- Left front leg of a small walking robot animal. Its joints should look mechanical.
- Datum: the leg's pivot; depths are from the toy's middle plane.
- **Crank pin (acetal):** 4.3 mm at its end, 4.5 at its shoulder, which stands at 26.55. The pin ends at 36.15 under a 6 mm washer. It circles at 3.6 mm radius, 82 rpm.
- **Guide:** an upright slot in the body, 5.2 mm wide, outer face at 25.3. The follower must sit 11.6 behind and 14 above the pivot, which swings the leg 26 degrees.
- **Link:** a 4.3 mm eye, lying from 27.1 to 29.4, centred 6 behind and 6.6 below. It swings 32 degrees, and its 2 mm washer screw comes from the body's side.
- **Foot:** a 4.5 x 3.9 mm opening centred 7.2 ahead, 38.6 below, at depth 28.6, toes tipped up 11 degrees. The leg rests 3.4 above that point; a ledge lies 1.1 below it.
- **Loads:** 12.5 N at the pivot, 9.4 N at the follower, about 9 N at the link.
- 100,000 yearly.

Four neighbours meet this leg at different depths, so I build it as a shell, open toward the body, with its joints standing up inside. It is ABS, moulded across the leg in a plain two-plate mould. Walls are 1.3 mm, up to 2 mm in places in the shoulder boss, and about 3 mm in the corners of the horn.

- The bearing is bored 4.55 mm at the outer face and is 9.3 mm long. It has 0.3 mm of end play between shoulder and washer. Left solid, the shoulder boss round its outer end would be nearly 4 mm thick, three times the wall, and would leave a sink mark on the face that shows. So I core it from the body's side: a curved slot from 3.5 to 5 mm off the pivot, its roof 1.3 mm under the bevelled face. It stops 1.3 mm short of the scallop toward the knee.
- A horn carries the guide peg, 4.8 mm at its tip and 5 mm long. It is cored to 2.3 mm to avoid a sink mark. At 9.4 N × 2.8 mm, its root sees about 2.4 MPa. The horn's own core runs on toward the peg, and leaves about 1.4 mm before the peg's core and along the horn's sides. A shorter core that left 3 mm of solid there, over twice the wall, would leave a sink mark on the horn's outer face. As drawn, the core's rounded ends still leave corners of about 3 mm beside the thigh and the peg, which can leave sink marks too. Before the mould is made, both ends must curve inward instead, 1.3 mm off the thigh's hollow and the peg's core.
- The link turns on a 4 mm pin with a shoulder at 29.55. The thigh is cut away beside it, so the link can swing.
- Two barbed arms at the ankle snap through the foot. Each barb stands out 0.45 mm.
- The knee is a false joint: a disc with a ring and a screw slot.

The model, in CadQuery:

```python
"""Left front leg. It lies flat: X runs toward the tail, Y is up, and Z is the depth from the toy's middle plane."""

import math
import cadquery as cq

DRAFT = 1.0
CORE_DRAFT = 0.6  # ribs, bosses and bores
LEAD_IN = 0.3
PLAY = 0.15  # between moulded faces that slide
RUN = 0.25
PILOT_D = 1.6
WASHER_SCREW_L = 4
PIVOT_D = 4.3
FRONT_BACK, FRONT_FACE = 26.7, 36  # the front leg's open back and its outermost face
LEG_WALL = 1.3
KNEE_D, KNEE_RING_D, KNEE_H = 11.8, 8.2, 7.3
HORN, HORN_R, HORN_ROOT_R, HORN_H, PEG_D, PEG_L = (11.6, 14), 3, 5, 4.1, 4.9, 5
FRONT_KNEE, FRONT_ANKLE, FRONT_HEEL, FRONT_TOES_UP = (11, -18.1), (-5.2, -32.3), (-5.4, -38.9), 11
SHOULDER_D, SHOULDER_BOSS_D = 15.8, 12.6
FRONT_LINK_PIN = (6, -6.6)
LINK_PIN_D = 4
LINK_BACK = 27.1
LINK_T = 2.3
FRONT_SEAT = [(-5.7, 18), (-4, 4.4), (-1.8, 3.4), (2.6, 3.7), (18, 8)]  # where the leg ends in the saddle, from the heel
TENON_X, TENON_L, TENON_W, TENON_ARM, TENON_CATCH, BARB = -1.8, 4.4, 3.8, 1.3, -1.1, 0.45


def polar(centre, radius, angle):
    return centre[0] + radius * math.cos(math.radians(angle)), centre[1] + radius * math.sin(math.radians(angle))


def heading(a, b):
    return math.degrees(math.atan2(b[1] - a[1], b[0] - a[0]))


def carried(point, origin, angle=0):
    """Where a point of a piece lies when the piece stands at origin, turned by angle."""
    return polar(origin, math.hypot(*point), heading((0, 0), point) + angle)


def between(a, b, share):
    return tuple(p + (q - p) * share for p, q in zip(a, b))


def slope(angle):
    return math.tan(math.radians(angle))


def inset(points, by):
    """The polygon with every side moved inward."""
    area = sum(a[0] * b[1] - b[0] * a[1] for a, b in zip(points, points[1:] + points[:1]))
    moved = []
    for a, b, c in zip(points[-1:] + points[:-1], points, points[1:] + points[:1]):
        before, after = heading(a, b), heading(b, c)
        bend = (after - before + 180) % 360 - 180
        moved.append(polar(b, math.copysign(1, area) * by / math.cos(math.radians(bend / 2)), before + bend / 2 + 90))
    return moved


def prism(outline, root, tip, draft=DRAFT, by=0):
    """The outline at root, drawn in toward tip by the draft."""
    return (
        cq.Workplane("XY", origin=(0, 0, root))
        .polyline(inset(outline, by))
        .close()
        .workplane(offset=tip - root)
        .polyline(inset(outline, by + abs(tip - root) * slope(draft)))
        .close()
        .loft(ruled=True)
    )


def turned(profile, at=(0, 0)):
    """A profile of (radius, z), revolved about Z."""
    return cq.Workplane("XZ").polyline(profile).close().revolve(360, (0, 0, 0), (0, 1, 0)).translate((*at, 0))


def post(at, d, root, tip, draft=CORE_DRAFT):
    """A round post or core pin of diameter d at its tip, which thickens toward its root."""
    return turned([(0, tip), (d / 2, tip), (d / 2 + abs(tip - root) * slope(draft), root), (0, root)], at)


def spigot(at, d, root, tip):
    """A post with a lead-in at its tip."""
    r, lead = d / 2, math.copysign(LEAD_IN, root - tip)
    return turned([(0, tip), (r - LEAD_IN, tip), (r, tip + lead), (r + abs(root - tip - lead) * slope(CORE_DRAFT), root), (0, root)], at)


def pilot(at, mouth, floor):
    """The cored hole of a thread-forming screw."""
    return post(at, PILOT_D - 2 * (abs(floor - mouth) - 2) * slope(CORE_DRAFT), mouth - math.copysign(0.5, floor - mouth), floor)


def hull(a, radius_a, b, radius_b, z):
    """The wire round two circles."""
    way, spread = heading(a, b), math.degrees(math.acos((radius_a - radius_b) / math.dist(a, b)))
    back = [polar(a, radius_a, way + turn) for turn in (spread, 180, -spread)]
    front = [polar(b, radius_b, way + turn) for turn in (-spread, 0, spread)]
    return (
        cq.Workplane("XY", origin=(0, 0, z))
        .moveTo(*back[0])
        .threePointArc(back[1], back[2])
        .lineTo(*front[0])
        .threePointArc(front[1], front[2])
        .close()
        .val()
    )


def arm(a, radius_a, b, radius_b, *levels):
    """A solid through the wire round two circles at several levels: (z, inset) each."""
    return cq.Workplane(obj=cq.Solid.makeLoft([hull(a, radius_a - by, b, radius_b - by, z) for z, by in levels], True))


def beyond(z=0):
    """All that lies above the plane at z."""
    return cq.Workplane("XY", origin=(0, 0, z)).box(400, 300, 100, centered=(True, True, False))


def limb(start, end, profile, back, sunk):
    """A round limb from start toward end. profile: a closed outline of (distance, radius); its axis lies sunk behind the leg's back."""
    return (
        profile.revolve(360, (0, 0, 0), (1, 0, 0))
        .rotate((0, 0, 0), (1, 0, 0), -90)
        .rotate((0, 0, 0), (0, 0, 1), heading(start, end))
        .translate((*start, back - sunk))
    )


def thigh(start, knee, back, radius, wall=0):
    """Round at the start, tapering to a step before the knee."""
    long, r = math.dist(start, knee), radius - wall
    step, waist = long - 6.6 - wall, 6.9 - wall
    profile = (
        cq.Workplane("XY")
        .moveTo(-r, 0)
        .spline([polar((0, 0), r, angle) for angle in (150, 120, 88)], includeCurrent=True)
        .lineTo(step, waist)
        .lineTo(step + 0.3, waist - 0.6)
        .lineTo(long, 5.75 - wall)
        .lineTo(long, 0)
        .close()
    )
    return limb(start, knee, profile, back, 1.1)


def shin(knee, ankle, back, wall=0):
    long, step = math.dist(knee, ankle), 6.4 + wall
    points = [(0, 0), (0, 5.5 - wall), (step - 0.3, 5.7 - wall), (step, 6.25 - wall), (long + 4, 5.25 - wall), (long + 4, 0)]
    return limb(knee, ankle, cq.Workplane("XY").polyline(points).close(), back, 0.5)


def above_seat(seat, heel=(0, 0), toes_up=0):
    """The outline of all that lies above the foot's saddle."""
    return [carried(p, heel, -toes_up) for p in [*seat, (seat[-1][0] + 14, 60), (seat[0][0] - 14, 60)]]


def tenon(heel, toes_up, back):
    """Two barbed arms that snap through the foot's saddle"""
    side, inner, catch = TENON_L / 2, TENON_L / 2 - TENON_ARM, TENON_CATCH - 0.05
    half = [(side, 4.9), (side, catch), (side + BARB, catch), (side + BARB, catch - 0.3), (side - 0.15, catch - 1.6), (inner, catch - 1.6), (inner, 4.1)]
    return prism([carried((TENON_X + x, y), heel, -toes_up) for x, y in half + [(-x, y) for x, y in half[::-1]]], back, back + TENON_W, CORE_DRAFT)


def knee_cap(knee, back, slot_angle):
    """The false joint: a disc with a ring and a screw slot."""
    top, r, ring = back + KNEE_H, KNEE_D / 2, KNEE_RING_D / 2
    cap = turned([(0, back), (r + 0.15, back), (r, top - 0.6), (r - 0.6, top), (ring + 0.3, top), (ring, top - 0.45), (ring - 0.3, top), (0, top)], knee)
    narrowing = 2 * 0.5 * slope(25)
    slot = (
        cq.Workplane("XY", origin=(*knee, top))
        .slot2D(4.1, 1.2, slot_angle)
        .workplane(offset=-0.5)
        .slot2D(4.1 - narrowing, 1.2 - narrowing, slot_angle)
        .loft(ruled=True)
    )
    return cap.cut(slot)


def leg_frame(start, knee, ankle, end, back, radius, slot_angle):
    """Thigh, knee and shin, solid, and the hollow behind them."""
    outside = (
        thigh(start, knee, back, radius)
        .union(shin(knee, ankle, back).intersect(prism(end, back - 7, back + 8, 0.6, -0.05)))
        .intersect(beyond(back))
        .union(knee_cap(knee, back, slot_angle))
    )
    hollow = (
        thigh(start, knee, back, radius, LEG_WALL)
        .union(shin(knee, ankle, back, LEG_WALL).intersect(prism(end, back - 7, back + 8, by=LEG_WALL + 0.3)))
        .union(post(knee, KNEE_D - 2 * LEG_WALL - 0.2, back - 1, back + KNEE_H - 1.6, DRAFT))
    )
    return outside, hollow


def link_pin(at, root):
    """The pin for the link's eye, with its shoulder"""
    return post(at, LINK_PIN_D + 1.2, root, LINK_BACK + LINK_T + PLAY).union(spigot(at, LINK_PIN_D, root, LINK_BACK - PLAY))


def link_pilot(at):
    return pilot(at, LINK_BACK - PLAY, LINK_BACK - PLAY + WASHER_SCREW_L + 0.55)


def link_gate():
    """The gap in the thigh through which the link swings."""
    corners = [polar(FRONT_LINK_PIN, *corner) for corner in ((4.4, 125), (12, 60), (12, 2), (4.4, -60), (4, 210))]
    return prism(corners, FRONT_BACK - 1, LINK_BACK + LINK_T + PLAY)


def make_left_front_leg():
    back, radius, boss_r = FRONT_BACK, SHOULDER_D / 2 + 0.2, SHOULDER_BOSS_D / 2
    outside, hollow = leg_frame((0, 0), FRONT_KNEE, FRONT_ANKLE, above_seat(FRONT_SEAT, FRONT_HEEL, FRONT_TOES_UP), back, radius, 30)
    boss = turned([(0, back + 1), (boss_r + 0.1, back + 1), (boss_r, FRONT_FACE - 1.9), (3.5, FRONT_FACE), (0, FRONT_FACE)])
    boss = boss.cut(post(polar((0, 0), 8.6, -54), 9.4, FRONT_FACE + 1, back))  # the scallop toward the knee
    # leaves a wall under the boss's faces; the bearing then fills its middle
    boss_core = turned([(0, back), (boss_r - LEG_WALL + 0.07, back), (boss_r - LEG_WALL, FRONT_FACE - 2.6), (3.4, FRONT_FACE - 1.5), (0, FRONT_FACE - 1.5)])
    boss_core = boss_core.cut(post(polar((0, 0), 8.6, -54), 9.4 + 2 * LEG_WALL, FRONT_FACE + 1, back - 1))  # and a wall beside the scallop
    return (
        outside.union(boss)
        .union(arm((0, 0), HORN_ROOT_R, HORN, HORN_R, (back, -0.05), (back + HORN_H - 1, 0), (back + HORN_H, 1)))  # horn
        .cut(hollow)
        .cut(boss_core)
        .cut(arm(between((0, 0), HORN, 0.57), 2.5, between((0, 0), HORN, 0.74), 2.2, (back - 1, 0), (back + HORN_H - 1.5, 0.1)))  # cored out, up to the peg's foot
        .cut(link_gate())
        .union(post((0, 0), PIVOT_D + 2.6, FRONT_FACE - 1, back))  # bearing, up into the boss's roof
        .union(link_pin(FRONT_LINK_PIN, back + 7).intersect(thigh((0, 0), FRONT_KNEE, back, radius, LEG_WALL / 2)))
        .union(spigot(HORN, PEG_D - 0.1, back + 0.5, back - PEG_L))  # guide peg
        .union(tenon(FRONT_HEEL, FRONT_TOES_UP, back))
        .cut(post(HORN, PEG_D - 2.6, back - PEG_L - 1, back + HORN_H - 1.5))
        .cut(link_pilot(FRONT_LINK_PIN))
        .cut(post((0, 0), PIVOT_D + RUN, back - 1, FRONT_FACE + 0.1))
    )


result = make_left_front_leg()
```
